Design the lid that closes the electronics end of a small servo and holds its circuit board still. It comes off for service. Measure from the centre of its underside, y toward the lead, z up, mm; nothing may hang below z 0.

The aluminium case sits on it at z 4: outline 20 x 40.2, R1. Inside the case, the end walls are at y ±18.8 and the screw bosses' inner faces at x ±5.15; use these to locate the lid.

The board is 0.8 mm FR4. Its underside is at z 3.95, x ±8.6, y -0.3 to 15.6. Press it up against the case's bosses at x ±6 and outward, y 2 to 6. Two 1 mm wires fold beneath it.

The motor, at y -9.5, is 17 across down to z 3.4 and, with its lugs, 15 across down to z 1.8. Four 1.6 screws at (±7.25, ±17.35) have 3 x 1.1 heads bearing at z 2. A rubber grommet, 5.6 wide, fills z 1 to 4 at the lead end; its inner flange, 7.2 wide, stands at y 17.8 to 18.8 and reaches z 4.8. Dry dust; 20,000 a year.

Bosses, pegs, ribs and a notch in one shallow tray suit injection moulding, in PA6-GF30 for stiffness under the screws. It parts at the rim and has 0.7 degrees of draft on the walls. Glass-filled nylon would drag on straight steel 3 mm deep, so bosses, ribs, notch and screw holes have 0.5 degrees, 0.03 mm a side over 3 mm.

The floor is 1 mm, which leaves 0.8 mm under the motor's end. Walls are 1.2 mm at the rim. Four 5 mm bosses take the screws, with 3.2 mm counterbores up to z 2, so the heads end at z 0.9, inside the lid. The two bosses near the motor are cut back to z 3.25 to clear its can by 0.15.

A soft foam pad, 12 x 7 and 4 thick, presses the board up. It is stuck to the lid's floor at x ±6, y 0.5 to 7.5, midway between the case's bosses, and the folded wires lie between it and the board. Ribs up to z 4 would squeeze the board by only 0.05, and 0.8 mm FR4 varies by about 0.08 either way, so the thinnest boards would lie 0.03 loose. The pad has 2.95 mm to fill, or 3.03 under the thinnest board, so it stays squeezed by about a quarter, and by half at the wires.

Four ribs, 0.8 thick, stand under the board's edges at y 2.9 and 5.1, to catch it if a knock beats the pad. The two bosses at the lead end reach 0.7 under the board's end. At z 4, ribs and bosses would let a thick board prop the lid open by up to 0.13, so under the board they stop at z 3.8; the thickest board, down to z 3.87, clears them by 0.07, and the pad alone presses it up. From 0.3 beyond the board's end the bosses rise to z 4 and meet the case under the screws' pull.

Four tapered pegs, 0.8 high, stand 0.15 from the case's end walls and bosses and locate the lid. The grommet's notch is open at the rim, so the lid closes over a lead that is already soldered.

CAD program (build123d, mm):

```python
"""Bottom cover."""

import functools
from build123d import *

WIDTH, LENGTH, CORNER = 20, 40.2, 1
BASE_H, CASE_H = 4, 18
JOINT = BASE_H + CASE_H  # top of the middle case; the gearbox's heights count from here
FIT = 0.05  # keeps the pegs' corner radius below half their thickness, and their feet within the tops of their ribs
LOOSE = 0.15  # a side, between pegs and case and round the motor's end
DRAFT = 0.7
PIN_DRAFT, PIN_LEAN = 0.5, 0.0087  # of bosses, ribs, notch and holes: in degrees, and in mm a side per mm of height
STAGE_1 = (0.3, 10, 50, 0.4, 1, 0.06)
STAGE_4 = (0.4, 14, 40, 0.3, 4.5, 0.025)


def centres(stage):
    return stage[0] * (stage[1] + stage[2]) / 2


OUTPUT_Y = 10.3
CENTRE_Y = OUTPUT_Y - centres(STAGE_4)
MOTOR_Y = CENTRE_Y - centres(STAGE_1)
DECK_UNDER = -1.2
EDGE_R = 0.3
TOP_SCREW_Y = 4
CASE_SCREW_X, CASE_SCREW_Y, CASE_SCREW_Z = 7.25, 17.35, 2
CASE_SCREW_CLEAR = 1.8
CASE_SCREWS = [(sx * CASE_SCREW_X, sy * CASE_SCREW_Y) for sy in (-1, 1) for sx in (-1, 1)]
CASE_WALL = 1.3
CHANNEL_BOSS_R = 2.1
PROFILE_R = 0.5
FOOT_X, FOOT_Y, FOOT_RISE, FOOT_RAMP = 5.7, 15.9, 0.6, 1.4  # its corners are relieved for the screw heads
FLOOR, BASE_WALL = 1, 1.2
COUNTERBORE, BASE_BOSS_D = 3.2, 5
NOTCH_W, NOTCH_H = 5.6, BASE_H - FLOOR  # for the grommet
PEG_W, PEG_T, PEG_H = 1.2, 0.9, 0.8
CATCH_L, CATCH_T, CATCH_PITCH = 1.1, 0.8, 2.2  # ribs that catch the board; a foam pad on the floor presses it up
BOARD_Y1, CATCH_Z = 15.6, 3.8  # the board's end, and the limit for all that stands under it: the thickest board comes down to 3.87
MOTOR_D = 17
MOTOR_CAN = 17.4
ON_BASE = (Align.CENTER, Align.CENTER, Align.MIN)


def level(z):
    return Plane.XY.offset(z)


def corner_reliefs(z, grow=0):
    """Four ramped steps up from height z, at the corners of the bottom cover."""
    size = 10
    with BuildPart(mode=Mode.PRIVATE) as reliefs:
        for sx in (-1, 1):
            for sy in (-1, 1):
                for rise, ramp in ((0, FOOT_RAMP), (FOOT_RISE, 0)):
                    with BuildSketch(level(z + rise)):
                        with Locations((sx * (FOOT_X + size / 2), sy * (FOOT_Y + size / 2))):
                            RectangleRounded(size + 2 * (ramp + grow), size + 2 * (ramp + grow), 1.5 + ramp + grow)
                loft(ruled=True)
    return reliefs.part


@functools.cache
def base_skin():
    """The bottom cover's outside. The mould parts at its rim."""
    with BuildPart(mode=Mode.PRIVATE) as skin:
        with BuildSketch(level(BASE_H)):
            RectangleRounded(WIDTH, LENGTH, CORNER)
        extrude(amount=BASE_H, dir=(0, 0, -1), taper=DRAFT)
        fillet(skin.edges().group_by(Axis.Z)[0], EDGE_R)
        add(corner_reliefs(0), mode=Mode.SUBTRACT)
    return skin.part


inner_w, inner_l = WIDTH - 2 * BASE_WALL, LENGTH - 2 * BASE_WALL
with BuildPart(mode=Mode.PRIVATE) as room:
    with BuildSketch(level(BASE_H)):
        RectangleRounded(inner_w, inner_l, PROFILE_R)
    extrude(amount=BASE_H - FLOOR, dir=(0, 0, -1), taper=DRAFT)
    add(corner_reliefs(FLOOR, 0.3), mode=Mode.SUBTRACT)
    with BuildPart(mode=Mode.PRIVATE) as bosses:
        with Locations(*CASE_SCREWS):
            Cone(BASE_BOSS_D / 2, BASE_BOSS_D / 2 - BASE_H * PIN_LEAN, BASE_H, align=ON_BASE)
        with Locations((0, BOARD_Y1 + 2 * LOOSE, CATCH_Z)):  # two of them are cut back under the board's end
            Box(WIDTH, BOARD_Y1, BASE_H, align=(Align.CENTER, Align.MAX, Align.MIN), mode=Mode.SUBTRACT)
    add(bosses.part, mode=Mode.SUBTRACT)
    with Locations((0, MOTOR_Y, JOINT + DECK_UNDER - MOTOR_CAN - LOOSE)):  # the motor's end passes the other two
        Cone(MOTOR_D / 2 + LOOSE, MOTOR_D / 2 + LOOSE + PIN_LEAN, 1, align=ON_BASE)
    with BuildSketch(level(FLOOR)):  # four ribs stop short of the board's edges
        with Locations((0, TOP_SCREW_Y)):
            with GridLocations(inner_w, CATCH_PITCH, 2, 2):
                Rectangle(2 * CATCH_L, CATCH_T)
    extrude(amount=CATCH_Z - FLOOR, taper=PIN_DRAFT, mode=Mode.SUBTRACT)
peg_x, peg_y = CASE_SCREW_X - CHANNEL_BOSS_R - LOOSE - PEG_W / 2, LENGTH / 2 - CASE_WALL - LOOSE - PEG_T / 2
with BuildPart() as cover:
    add(base_skin())
    add(room.part, mode=Mode.SUBTRACT)
    with BuildSketch(level(FLOOR)):  # four pegs on ribs locate it in the middle case
        with GridLocations(2 * peg_x + PEG_W, 2 * peg_y + PEG_T, 2, 2):
            Rectangle(2 * (PEG_W + FIT), 2 * (PEG_T + FIT))
    extrude(amount=BASE_H - FLOOR, taper=PIN_DRAFT)
    with BuildSketch(level(BASE_H)):
        with GridLocations(2 * peg_x, 2 * peg_y, 2, 2):
            RectangleRounded(PEG_W, PEG_T, PEG_T / 2 - FIT)
    extrude(amount=PEG_H, taper=5)
    with BuildSketch(level(BASE_H)):  # notch for the grommet
        with Locations((0, (LENGTH - BASE_WALL) / 2)):
            Rectangle(NOTCH_W, 2 * BASE_WALL)
    extrude(amount=NOTCH_H, dir=(0, 0, -1), taper=PIN_DRAFT, mode=Mode.SUBTRACT)
    with Locations(*CASE_SCREWS):  # holes and counterbores widen downward, for one stepped pin each
        Cone(CASE_SCREW_CLEAR / 2 + BASE_H * PIN_LEAN, CASE_SCREW_CLEAR / 2, BASE_H, align=ON_BASE, mode=Mode.SUBTRACT)
        Cone(COUNTERBORE / 2 + CASE_SCREW_Z * PIN_LEAN, COUNTERBORE / 2, CASE_SCREW_Z, align=ON_BASE, mode=Mode.SUBTRACT)

result = cover.part
```
